In a numbering stamp, each of the six digit wheels is turned by one of these, a tenth of a turn at a time. It is fixed to the wheel's flat face by two pegs on that face, 2.58 mm in diameter and 1.1 mm high. From the shaft's axis, and from the tooth face that is driven at digit 9, they stand at 5.5 mm and 75°, and at 6 mm and 220°. The shaft is 3.95 mm. The next wheel is 1.5 mm away, with a 0.3 mm shim between, and the type's notches go down to a radius of 10.5 mm. A sprung pawl finger, 0.6 mm thick, swings in on a 12.7 mm arm hinged 15 mm from the axis. At nine digits it must stop near the rim; at 9 it must get in to 5.4 mm from the axis. A detent resists with up to 53 N mm. Needed: 180,000 a year.

At 180,000 a year the teeth should come straight from a blanking die. I use spring steel strip 1.2 mm thick, hard enough for the rubbing finger; with the shim it just fills the 1.5 mm gap. Finish is tumbled and blackened.

There are ten teeth, with tips at 10.2 mm, inside the type's notches, and roots at 9.6 mm. The load is only about 53 / 9.6 = 5.5 N near the rim, and at most 53 / 5.4 = 9.8 N at 9, where the finger pushes deep inside, but the finger must not slip out, so each face is undercut by 0.7 degrees between root and tip. Behind nine of the faces lies a short ledge that stops the finger. Behind the tenth a deep notch goes down to 5.15 mm, and its face is an arc of the finger's own 12.7 mm radius, so the finger slides in without turning the wheel.

The 2.5 mm holes press on the pegs. Since the pegs are unevenly placed, the deep notch can only end up at 9. The 4.1 mm bore stays clear of the shaft and leaves the bearing to the wheel.

The model, in FreeCAD:

```python
"""Ratchet."""

from math import cos, radians, sin, sqrt
import FreeCAD as App
import Part
from FreeCAD import Vector


def polar(r, angle):
    return Vector(r * cos(radians(angle)), r * sin(radians(angle)), 0)


LOOSE = 0.1  # goes on each punched hole that a pin passes
SHAFT_D = 4
DIGITS = 10
RATCHET_T = 1.2
PEG_D = 2.5
PEGS = [polar(5.5, 75), polar(6, 220)]
TIP_R, ROOT_R, UNDERCUT, LAND = 10.2, 9.6, 0.7, 2  # the last two in degrees
RATCHET_LEDGE, GULLET, RATCHET_DEEP = 7, (8.7, 24.5), [(5.15, 3.5), (5.15, 12), (7.4, 21)]
DRIVE_ANGLE = 228
PAWL_PIVOT = Vector(-14.8, 2.4, 0)
FINGER_TIP = polar(9.8, DRIVE_ANGLE - UNDERCUT / 3)
FINGER_ARM = PAWL_PIVOT.distanceToPoint(FINGER_TIP)


def line(start, end):
    return Part.LineSegment(start, end).toShape()


def arc(start, middle, end):
    return Part.Arc(start, middle, end).toShape()


def hollow_arc(start, end, radius):
    """Arc that bulges to the right of the way from start to end."""
    chord = end - start
    sagitta = radius - sqrt(radius**2 - (chord.Length / 2) ** 2)
    right = Vector(chord.y, -chord.x, 0).normalize()
    return arc(start, (start + end) * 0.5 + right * sagitta, end)


def toothed(teeth, ledge, gullet, deep_every, deep):
    """Undercut teeth. Behind each face lies a ledge for the finger, or a deep notch whose face follows the finger's way in."""
    pitch = 360 / teeth
    edges = []
    for k in range(teeth):
        face = -k * pitch
        tip = face - pitch - UNDERCUT
        crest = polar(TIP_R, tip + LAND)
        root = polar(ROOT_R, face)
        edges.append(line(polar(TIP_R, face - UNDERCUT), root))
        if k % deep_every:
            last = polar(ROOT_R, face - ledge)
            edges.append(arc(root, polar(ROOT_R, face - ledge / 2), last))
            for r, a in gullet:
                point = polar(r, face - a)
                edges.append(line(last, point))
                last = point
            edges.append(line(last, crest))
        else:
            corner, foot, middle = (polar(r, face - a) for r, a in deep)
            edges.append(hollow_arc(root, corner, FINGER_ARM))
            edges.append(line(corner, foot))
            edges.append(arc(foot, middle, crest))
        edges.append(arc(crest, polar(TIP_R, tip + LAND / 2), polar(TIP_R, tip)))
    return Part.Face(Part.Wire(edges))


blank = toothed(DIGITS, RATCHET_LEDGE, [GULLET], DIGITS, RATCHET_DEEP).extrude(Vector(0, 0, RATCHET_T))
holes = [Part.makeCylinder((SHAFT_D + LOOSE) / 2, RATCHET_T)]
holes += [Part.makeCylinder(PEG_D / 2, RATCHET_T, peg) for peg in PEGS]
result = blank.cut(holes)
Part.show(result)
```
